On the flat deck of a tracked robot, a lithium battery pack must stay put while the robot climbs, tips and drops, yet come out by hand in seconds. The pack measures 46 x 140 x 44 mm and weighs up to 0.74 kg; a hard landing makes that about 50 N in any direction. A 20 mm wide, 1.5 mm thick hook-and-loop strap goes round its middle. The deck is 2 mm sheet and can be reached from below. Other fittings leave 81 mm free each way from the pack's centre, along its length. Four are needed a year.

The holder is a shallow tray, printed from PA12 powder. Its pocket is 47 x 141 mm, so the pack drops in with 0.5 mm all round. The walls are 2.5 mm thick and rise 15 mm above the floor: enough to stop sliding, while most of the pack stays free to grip.

The strap holds the pack down. Across the middle, a band 22 mm wide is cut out of both side walls and 2 mm deep into the underside. The strap passes between tray and deck there without being pinched, under 3 mm of remaining floor.

Screws come up through the deck into a boss at each end, 149 mm apart, so no head lies under the pack. Over these bosses the tray is 157 mm long, inside the 162 mm available.

CAD program (CadQuery, mm):

```python
"""Pack holder."""

import cadquery as cq

PILOT = {2.2: 1.7, 2.9: 2.3}  # tapping screws in plastics
PACK = (46, 140, 44)
PACK_SCREW_Y = 74.5
HOLDER_FLOOR, HOLDER_H, STRAP_W, STRAP_T = 5, 20, 20, 1.5
HOLDER_SCREWS = [(0, -PACK_SCREW_Y), (0, PACK_SCREW_Y)]

bosses = cq.Workplane("XY").pushPoints(HOLDER_SCREWS).circle(4).extrude(HOLDER_H)
pocket = (
    cq.Workplane("XY", origin=(0, 0, HOLDER_FLOOR))
    .rect(PACK[0] + 1, PACK[1] + 1)
    .extrude(HOLDER_H)
)
# the strap's way
strap_way = (
    cq.Workplane("XZ")
    .rect(PACK[0] + 10, 2 * HOLDER_H)
    .center(0, (HOLDER_FLOOR + STRAP_T + 0.5) / 2)
    .rect(PACK[0], HOLDER_FLOOR - STRAP_T - 0.5)
    .extrude(STRAP_W / 2 + 1, both=True)
)
pilots = cq.Workplane("XY").pushPoints(HOLDER_SCREWS).circle(PILOT[2.9] / 2).extrude(10)

holder = (
    cq.Workplane("XY")
    .rect(PACK[0] + 6, PACK[1] + 6)
    .extrude(HOLDER_H)
    .edges("|Z")
    .fillet(4)
    .union(bosses)
    .cut(pocket)
    .cut(strap_way)
    .cut(pilots)
)

result = holder
```
